- A release cylinder has two pistons on one rod. This part separates their chambers: release air at up to 6 bar in front, a vented space behind.
- Datum: a step in the aluminium housing, where a 96 mm bore narrows to 82 mm.
- The front cylinder's end, a ring 80 to 96 mm across, presses from 9 mm ahead. Four M5 screws pull it rearward, so it clamps this part against the step.
- Rod: 27.92 mm, slides 10.5 mm and needs guiding and sealing.
- Front piston: its rear face rests 10 mm ahead of the step and moves away forward.
- Rear piston: its front rim is 78 mm across and comes forward to 0.5 mm ahead of the step.
- Vent: a 4 mm drilling from the side, centred 0.5 mm behind the step. It stops 43 mm from the axis, short of the 82 mm bore, and must be connected to the vented space.
- Load: 0.6 MPa × 4,410 mm² = 2.6 kN rearward from the air, besides about 28 kN from the four screws.
- Seals greased for life. 300 a year.

The rear piston ends its stroke 0.5 mm ahead of the housing's step, inside the space a flat disc would fill. So the rear face is recessed by 1 mm, which leaves 0.5 mm between them. The recess is 91 mm across, wide enough to overlap the vent drilling, and so it also joins the vented chamber to the outside.

What remains is a narrow rim that carries the air's push and the pull of the cylinder's four screws. M5 screws of grade 8.8, fully tightened, pull about 7 kN each, so 28 kN in all. Between 91 and 94.9 mm the rim has about 570 mm², and 30.6 kN over that is 54 MPa, about a fifth of the yield strength of 6061-T6.

The disc is turned from 6061-T6 and hard-anodised, because the rod slides in it. Its 28 mm bore leaves the rod 0.08 mm of play, close enough to guide it. One O-ring groove in the bore seals the rod and another in the 95.92 mm rim seals the housing. Both are 3.2 mm wide and lie at the same depth. The outer edges and the bore's front edge are chamfered 0.5 mm to help the seals and the rod in.

The model, in OpenSCAD:

```openscad
// Divider. z runs rearward from its front face; the housing's step is at z = 9.

$fn = 192;

ROD_D = 28;
BARREL_D = 96;
DIVIDER_L = 9;
VENT_R = 44;

function groove(d, floor_d, z, width) =
    [[d, z], [floor_d, z], [floor_d, z + width], [d, z + width]];

// Revolves two rows of corners, each [diameter, z], front to rear.
module turned(outside, inside) {
    corners = concat(outside, [for (i = [len(inside) - 1 : -1 : 0]) inside[i]]);
    rotate_extrude()
        polygon([for (p = corners) [p[0] / 2, p[1]]]);
}

SEAL_W = 3.2;
DIVIDER_SEAL = 3.2;
CHAMFER = 0.5;

d = BARREL_D - 0.08;

turned(
    concat(
        [[d - 2 * CHAMFER, 0], [d, CHAMFER]],
        groove(d, BARREL_D - 4, DIVIDER_SEAL, SEAL_W),
        [[d, DIVIDER_L - CHAMFER], [d - 2 * CHAMFER, DIVIDER_L]]
    ),
    concat(
        [[ROD_D + 2 * CHAMFER, 0], [ROD_D, CHAMFER]],
        groove(ROD_D, ROD_D + 4.2, DIVIDER_SEAL, SEAL_W),
        [[ROD_D, DIVIDER_L - 1],
         [2 * VENT_R + 3, DIVIDER_L - 1],
         [2 * VENT_R + 3, DIVIDER_L]]
    )
);
```
